This plate carries a robot along its track. Datum: the robot's upright axis; x along the track, y across.

- Below: four guide blocks at x -785 and 490, y ±310, under spacers 170 x 140. Four M12 screws each, at ±40, ±50, put in from above.
- Above: two welded pads, 700 x 140, at y ±262, and a welded jack block, 60 x 25, at (-1000, 12.5), whose screw shifts the drive.
- Drive at (-1000, -123): four M16 at ±122, ±80. Its 130 mm nose passes through and shifts 4 mm either way in y.
- Welded below: buffer posts 50 x 180 at x -595 and 225, y 40. End stops pass 71 mm under the pads' feet.
- M16 grease lance at (-790, -183).
- Threads: M10 (-150 ±30, 400); M8 (-615, -170 ±75); M6 (-653 and -473, -195 ±201), (-408 ±26, 200 and -355), (200, 400).
- Load: 13 kN weight, 25 kN m tilting. 300 a year.

The plate spans 1,275 mm between the blocks. Let the robot first tilt along the track. The far blocks then carry 25 / 1.275 + 13 x 490 / 1,275 = 24.6 kN. At the pads' end, 435 mm away, that bends the plate with 10.7 kN m. A section 850 x 40 mm sees about 47 MPa. Tilting across the track is worse, as the blocks stand only 620 mm apart that way. One side then carries 25 / 0.62 + 13 / 2 = 46.8 kN, and its far block 46.8 x 490 / 1,275 = 18.0 kN. If half the plate bears that alone, with 7.8 kN m at the pads' end, its 425 x 40 mm see about 69 MPa, still well within S235. It also leaves 31 mm over the end stops.

The outline is 1,490 x 850 mm, with a tongue 283 mm wide that runs out to x -1,160 under the drive, so the full width is not carried that far. The drive's hole is 140 mm, which gives the nose 1 mm beyond its 4 mm shift. A 360 mm hole lies under the robot.

The tongue reaches from y -248 to 35, further out on the jack block's side. The block stands from y 0 to 25, and on a tongue centred on the drive, with its edge at y 2, only 2 mm of the block would rest on the plate. The block is welded at its two ends only: in front of it the screw's lock nut turns less than 1 mm above the plate, and behind it the drive's own plate comes within 4 mm.

At 40 mm thick the plate is flame-cut. Pads, posts and jack block are welded on first. Then the four spacer seats are milled 1 mm deep, so that they lie in one plane, and the M12 heads are sunk 13 mm.

The model, in CadQuery:

```python
"""Carriage deck."""

import math
import cadquery as cq

PITCH = {3: 0.5, 4: 0.7, 5: 0.8, 6: 1, 8: 1.25, 10: 1.5, 12: 1.75, 16: 2, 20: 2.5, 24: 2}  # M24 is fine
TAP_DRILL = {3: 2.5, 4: 3.3, 5: 4.2, 6: 5, 8: 6.8, 10: 8.5, 12: 10.2, 16: 14, 20: 17.5, 24: 22}
CLEARANCE = {3: 3.4, 4: 4.5, 5: 5.5, 6: 6.6, 8: 9, 10: 11, 12: 13.5, 16: 17.5, 20: 22}
COUNTERBORE = {5: 10, 6: 11, 8: 15, 10: 18, 12: 20, 16: 26, 20: 36}


class Bolts:
    """A screwed joint: points on its face and the screws. through: the tapped wall, if they pass it."""

    def __init__(self, points, size, grip, length, through=0):
        self.points = points
        self.size = size
        self.grip = grip
        self.length = length
        self.through = through

    @property
    def depth(self):
        return self.through or math.ceil(self.length - self.grip + 2 * PITCH[self.size])

    @property
    def drilled(self):
        return self.through or self.depth + math.ceil(2 * PITCH[self.size])

    def spread(self, places):
        """One pattern at several places."""
        points = [(x + u, y + v) for x, y in places for u, v in self.points]
        return Bolts(points, self.size, self.grip, self.length, self.through)


def grid(xs, ys):
    return [(x, y) for x in xs for y in ys]


def both(half, middle=0):
    return [middle - half, middle + half]


TRACK_PINION_R = 3 * 40 / 2  # module, teeth
RACK_Y = -183
GAUGE = 620
SLEEPER = (150, 1200, 20)
SLEEPER_Z = 20
SLEEPER_TOP = SLEEPER_Z + SLEEPER[2]
BED_BEAM = (150, 200, 8, 16)
BED_TOP = SLEEPER_TOP + BED_BEAM[1]
RAIL_SEAT = (200, 20)
RAIL_Z = BED_TOP + RAIL_SEAT[1]
BLOCK, BLOCK_TOP = (170, 120, 50), RAIL_Z + 60
BLOCKS = grid([-785, 490], both(GAUGE / 2))
RISER_W, RISER_H, RISER_SEAT = 140, 66, 1
DECK_X, DECK_Y, DECK_T, DECK_HOLE_D = (-890, 600), (-410, 440), 40, 360
DRIVE_TONGUE = (-1160, -248, 35)  # the deck runs out under the track motor and its jack block: its end and its two edges
DECK_Z = BLOCK_TOP + RISER_H - RISER_SEAT + DECK_T
DRIVE_PLATE = (300, 230, 20)
DRIVE_SHIFT = 4
TRACK_DRIVE = (-1000, RACK_Y + TRACK_PINION_R)
LUBRICATOR = Bolts([(-790, RACK_Y)], 16, 0, 20, DECK_T)
GEARBOX_SEAT_D = 130
CHAIN_Y = 560
SERVICE_COVER = (330, 370, 160)
SERVICE_COVER_T = 2
SERVICE_AT, SERVICE_UNIT_AT = (-523, -195), (-615, -170)
TRUNK_X = -408
BLOCK_BOLTS = Bolts(grid(both(40), both(50)), 12, 92, 110)
DRIVE_WASHER = (17, 30, 3)
DRIVE_BOLTS = Bolts(grid(both(122), both(80)), 16, DRIVE_PLATE[2] + DRIVE_WASHER[2], 50, DECK_T)
SERVICE_COVER_BOLTS = Bolts(grid([-130, 50], both(SERVICE_COVER[1] / 2 + 16)), 6, SERVICE_COVER_T, 12)
SERVICE_BOLTS = Bolts(grid([0], both(75)), 8, 10, 25)
STRAP_BOLT = Bolts([(0, 0)], 6, 2, 12)
DECK_STRAP = (200, 400)
CLAMP, CLAMP_COVER_T = (30, 71, 29), 3  # DIN 3015-1, group 5
CLAMP_BOLTS = Bolts(grid(both(26), [0]), 6, 2 * CLAMP[2] + CLAMP_COVER_T, 70)
CHAIN_BRACKET, CHAIN_BRACKET_AT = (100, 240, 12), (-150, CHAIN_Y - 70)
CHAIN_BRACKET_BOLTS = Bolts(grid(both(30), [-90]), 10, CHAIN_BRACKET[2], 30)
DECK_CLAMPS = [(TRUNK_X, y) for y in (200, -355)]

DECK_BLOCK_BOLTS = BLOCK_BOLTS.spread(BLOCKS)
DECK_TAPS = [DRIVE_BOLTS.spread([TRACK_DRIVE]), LUBRICATOR, CHAIN_BRACKET_BOLTS.spread([CHAIN_BRACKET_AT]),
             SERVICE_BOLTS.spread([SERVICE_UNIT_AT]), SERVICE_COVER_BOLTS.spread([SERVICE_AT]),
             CLAMP_BOLTS.spread(DECK_CLAMPS), STRAP_BOLT.spread([DECK_STRAP])]


def on_top(body, points):
    """Points on the deck's top face."""
    return body.faces(">Z").workplane(origin=(0, 0, DECK_Z)).pushPoints(points)


(left, right), (near, far), (tip, y0, y1) = DECK_X, DECK_Y, DRIVE_TONGUE
deck = (
    cq.Workplane("XY", origin=(0, 0, DECK_Z - DECK_T))
    .polyline([(left, near), (right, near), (right, far), (left, far), (left, y1), (tip, y1), (tip, y0), (left, y0)])
    .close()
    .extrude(DECK_T)
    .edges("|Z and (<X or >X or <Y or >Y)")
    .fillet(20)
    .edges(cq.selectors.BoxSelector((left - 1, y0 - 1, DECK_Z - DECK_T), (left + 1, y1 + 1, DECK_Z)))
    .edges("|Z")
    .fillet(40)
)
deck = on_top(deck, [(0, 0)]).hole(DECK_HOLE_D)  # under the base
deck = on_top(deck, [TRACK_DRIVE]).hole(GEARBOX_SEAT_D + 2 * (DRIVE_SHIFT + 1))

# seats of the risers
risers = (
    cq.Workplane("XY", origin=(0, 0, BLOCK_TOP))
    .pushPoints(BLOCKS)
    .rect(BLOCK[0] + 20, RISER_W + 10)
    .extrude(RISER_H)
    .edges("|Z")
    .fillet(10)
)
deck = deck.cut(risers)

b = DECK_BLOCK_BOLTS
deck = on_top(deck, b.points).cboreHole(CLEARANCE[b.size], COUNTERBORE[b.size], DECK_Z - BLOCK_TOP - b.grip)

for b in DECK_TAPS:
    if b.through:
        deck = on_top(deck, b.points).hole(b.size)
    else:
        deck = on_top(deck, b.points).cboreHole(TAP_DRILL[b.size], b.size, b.depth, b.drilled)

result = deck
```
